Each electron-beam source returns its 0.5 A to a −10 kV supply through an earth cable, which needs a terminal on the air side of the source's stainless steel vacuum flange. That side is covered with heat-proof paint. The terminal goes into a blind M8 hole 12 mm deep, and its outer end takes the cable's lug on an M5 screw, far enough out to be reached over neighbouring port covers whose screw heads stand 11.5 mm above the flange. It stays in place through bakes at 200 °C; 16 a year are wanted.

Reach and a sure contact decide this part, not the current: at the thread's relief, 6.1 mm across, 0.5 A / 29 mm² is under 0.02 A/mm². So it can be plain 316L, which needs no plating to survive the bakes and does not corrode against a stainless flange.

I turn it from 14 mm hexagon bar. The M8 stud is 10 mm long, 2 mm less than the hole is deep, so the post tightens on its shoulder and not on the hole's floor. A relief at the root lets that shoulder sit flat. Paint under it would spoil the contact, so the flange must be bare steel over a spot 18 mm across round the hole, which clears the hexagon's 16.2 mm corners, before the post goes in.

The first 14 mm above the flange stay hexagonal for a spanner, which already brings the flats past the neighbouring screw heads. From there a 10 mm round shank carries the lug out to 70 mm. Its end is tapped M5, 12 mm deep, with 2.5 mm of wall round the thread.

The part in build123d (millimetres):

```python
"""Earth post."""

from build123d import *

TAP_DEPTH = 12  # of the M5 hole in the outer end
PITCH = {3: 0.5, 4: 0.7, 5: 0.8, 6: 1, 8: 1.25, 10: 1.5, 12: 1.75, 16: 2}
EARTH_THREAD, EARTH_HEX, EARTH_L, EARTH_TAP = 8, 14, 70, 5
ADD = Mode.ADD
CUT = Mode.SUBTRACT
HERE = Location()


def spots(at):
    """One place or a list of them, as locations."""
    return [p if isinstance(p, Location) else Pos(*p) for p in (at if isinstance(at, list) else [at])]


def rod(d, z0, z1, at=HERE, mode=ADD):
    with Locations(*[p * Pos(0, 0, (z0 + z1) / 2) for p in spots(at)]):
        Cylinder(d / 2, abs(z1 - z0), mode=mode)


def bore(d, z0, z1, at=HERE):
    rod(d, z0, z1, at, CUT)


def raised(sketch, z0, z1, at=HERE, mode=ADD):
    for p in spots(at):
        extrude(p * Pos(0, 0, z0) * sketch, amount=z1 - z0, dir=Plane(p).z_dir, mode=mode)


def flats(across, z0, z1, sides=6, at=HERE, mode=ADD):
    with BuildSketch() as plan:
        RegularPolygon(across / 2, sides, major_radius=False, rotation=180 / sides)
    raised(plan.sketch, z0, z1, at, mode)


def sleeve(od, bore_d, z0, z1):
    with BuildPart() as piece:
        rod(od, z0, z1)
        bore(bore_d, z0, z1)
    return piece.part


def relief(d, pitch, shoulder, way):
    """The groove in which an outside thread ends; way: the side of the shoulder on which it lies."""
    add(sleeve(d + 1, d - 1.5 * pitch, shoulder, shoulder + way * 2 * pitch), mode=CUT)


with BuildPart() as post:
    rod(EARTH_THREAD, -10, 0)
    relief(EARTH_THREAD, PITCH[EARTH_THREAD], 0, -1)
    flats(EARTH_HEX, 0, EARTH_HEX, at=Rot(0, 0, 30))
    rod(10, EARTH_HEX, EARTH_L)
    bore(EARTH_TAP, EARTH_L - TAP_DEPTH, EARTH_L)

result = post.part
```
